This core of a micro steering servo passes through a 23.3x12.5 mm opening; x runs from its middle, z up from the mounting face. Against z=-0.9 sit a 12 mm long motor, 8 mm along x and 10 across, with a 4 mm boss and 3.2 mm pinion at x=-6.3, and a 9x9.5x3.6 mm sensor at x=5.4 with a 1.04x0.6 mm notch in its far end. A fixed 1.2 mm pin (8 N) starts at x=-0.6, z=-2.4; its gear bears at z=0.7, with a 9.3 mm wheel from z=0.9. A 1.33 mm shaft (25 N) turns at x=5.4, its 2.5 mm collar resting at z=0.2. The top cover's 20.8x10 mm opening, with 3 mm corner posts, meets it at z=0; the bottom cover's lips, 15x11 mm over and 0.6 high, at z=-11.2. Four 1.2 mm screws pass at (±10, ±4.6). Yearly: 100,000.

Three axes must keep their distances, so one moulding in PA6-GF30 carries all three seats in a single deck, 1.4 mm thick. The motor's boss centres in a 3.96 mm hole, 0.04 tight, which also lets the 3.2 mm pinion through. The pin's hole is 1.19 mm and 3.1 mm deep; a boss under the deck gives it that depth. Moulded to ±0.035 mm, the hole can reach 1.225 mm and leave the pin loose, so its core pin must be tuned at the first shots until the hole stays under 1.2 mm. The shaft turns in a 1.38 mm hole: 25 N / (1.33 x 1.1 mm) is 17 MPa.

A 2.4 mm pad, 0.2 high, carries the gear, and a 0.3 mm recess takes the collar. The deck's raised top enters the cover with 0.05 mm a side and so aligns the upper bearings.

Below, a pocket shaped to the motor, a partition and a 1 mm rib in the sensor's notch stop both from turning. The body is 22.8 x 12 mm at the lower seam and narrows upward by 0.6° of draft.

The part in CadQuery (millimetres):

```python
"""Middle case."""

import math
import cadquery as cq

case_length = 22.8
case_width = 12
corner_r = 0.6
wall = 1
draft = 0.6
seam_z = -11.2
seam_break = 0.12
deck_top = 0.5
deck_under = -0.9
pad_height = 0.2  # thrust pad under gear A
pad_d = 2.4
recess_d = 2.8  # thrust seat of the sensor shaft's collar
recess_depth = 0.3
register_play = 0.05  # a side
boss_grip = 0.04  # the deck is this much tight on the motor's boss; the three seats' diameters are moulded to +/-0.035
pin_grip = 0.01  # and this much on the middle pin
room_r = 0.3
lip_thick = 0.5
lip_height = 0.6
lip_length = 15
lead_in = 0.3
post_r = 1.5
screw_x = 10
screw_y = 4.6
screw_hole_d = 1.3
partition_z = -7
pin_boss_d = 2.7
stage_1 = (8, 30)
stage_4 = (9, 31)
module = 0.3
output_x = 5.4
pin_x = output_x - module * sum(stage_4) / 2
motor_x = pin_x - module * sum(stage_1) / 2
pin_d = 1.2
pin_z = -2.4
deck_bore = 1.38  # lower bearing of the output
edge_break = 0.1
gear_a_z = deck_top + pad_height
recess_z = deck_top - recess_depth
motor_d = 10
motor_flats = 8
motor_boss = (4, 0.8)
motor_play = 0.06
pot_size = (9, 9.5, 3.6)
pot_key = (0.5, 1)  # depth and width of the rib that stands in the body's notch
UP = cq.Vector(0, 0, 1)
DOWN = cq.Vector(0, 0, -1)
lean = math.tan(math.radians(draft))
screw_places = [(sx * screw_x, sy * screw_y) for sx in (-1, 1) for sy in (-1, 1)]
room_length = case_length - 2 * wall
room_width = case_width - 2 * wall


def double_d(diameter, flats, z):
    r = diameter / 2
    x = flats / 2
    y = math.sqrt(r**2 - x**2)
    return (
        cq.Workplane("XY", origin=(motor_x, 0, z))
        .moveTo(x, -y)
        .lineTo(x, y)
        .threePointArc((0, r), (-x, y))
        .lineTo(-x, -y)
        .threePointArc((0, -r), (x, -y))
        .close()
        .val()
    )


def shell_room(z_open, z_end):
    """The inside of a shell, narrowing from its open end."""
    return (
        cq.Workplane("XY", origin=(0, 0, z_open))
        .rect(room_length, room_width)
        .extrude(z_end - z_open, taper=draft)
        .edges("not <Z")
        .fillet(room_r)
    )


def middle_case_outside():
    outline = cq.Sketch().rect(case_length, case_width).vertices().fillet(corner_r)
    body = (
        cq.Workplane("XY", origin=(0, 0, seam_z))
        .placeSketch(outline)
        .extrude(-seam_z, taper=draft)
        .faces(">Z")
        .edges()
        .chamfer(seam_break)
    )
    # the raised deck is the top cover's register
    deck = (
        cq.Workplane("XY")
        .rect(room_length - 2 * register_play, room_width - 2 * register_play)
        .extrude(deck_top)
        .pushPoints(screw_places)
        .circle(post_r + 0.1)
        .cutBlind(deck_top)
        .faces(">Z")
        .edges()
        .chamfer(lead_in)
    )
    pad = cq.Workplane("XY", origin=(pin_x, 0, deck_top)).circle(pad_d / 2).extrude(pad_height)
    recess = cq.Solid.makeCone(
        recess_d / 2 + edge_break, recess_d / 2, recess_depth, cq.Vector(output_x, 0, deck_top), DOWN
    )
    return (
        body.union(deck)
        .union(pad)
        .faces(">Z")
        .workplane(centerOption="CenterOfMass")  # lower seat of the middle pin
        .cskHole(pin_d - pin_grip, pin_d + 4 * edge_break, 90, depth=gear_a_z - pin_z)
        .cut(recess)
    )


# partition behind the motor, boss under the middle pin, rib that keys the potentiometer
partition = (
    cq.Workplane("XY", origin=(motor_x + motor_flats / 2 + wall / 2, 0, deck_under))
    .workplane(invert=True)
    .rect(wall + 0.2, case_width)
    .extrude(deck_under - partition_z, taper=draft)
)
boss = deck_under - pin_z + wall
pin_boss = cq.Solid.makeCone(
    pin_boss_d / 2, pin_boss_d / 2 - lean * boss, boss, cq.Vector(pin_x, 0, deck_under), DOWN
)
key = (
    cq.Workplane("XY", origin=(output_x + pot_size[0] / 2 - pot_key[0], 0, deck_under))
    .workplane(invert=True)
    .rect(pot_key[0] + wall, pot_key[1], centered=(False, True))
    .extrude(pot_size[2], taper=draft)
)
# motor pocket
depth = deck_under - seam_z
sizes = [(motor_d + 2 * grow, motor_flats + 2 * grow) for grow in (motor_play, motor_play + lean * depth)]
pocket = cq.Solid.makeLoft([double_d(*size, z) for z, size in zip((deck_under, seam_z), sizes)], True)
room = shell_room(seam_z, deck_under).cut(partition).cut(pin_boss).cut(key).union(cq.Workplane(obj=pocket))

# rebate for the bottom cover's lips
rebate = cq.Workplane("XY", origin=(0, 0, seam_z)).box(
    lip_length + 2 * register_play,
    room_width + 2 * (lip_thick + register_play),
    lip_height + 0.1,
    centered=(True, True, False),
)
# centres the motor's boss
seat_r = (motor_boss[0] - boss_grip) / 2
seat = cq.Workplane("XY", origin=(motor_x, 0, deck_under)).circle(seat_r).extrude(deck_top - deck_under)
seat_lead = cq.Solid.makeCone(seat_r + lead_in, seat_r, lead_in, cq.Vector(motor_x, 0, deck_under), UP)
# lower bearing of the output
bearing = cq.Workplane("XY", origin=(output_x, 0, deck_under)).circle(deck_bore / 2).extrude(recess_z - deck_under)

case = middle_case_outside().cut(room).cut(rebate).cut(seat).cut(seat_lead).cut(bearing)
for x, y in screw_places:  # screw channels in the corners
    case = case.cut(
        cq.Solid.makeCone(
            screw_hole_d / 2 - lean * seam_z, screw_hole_d / 2, -seam_z, cq.Vector(x, y, seam_z), UP
        )
    )

result = case
```
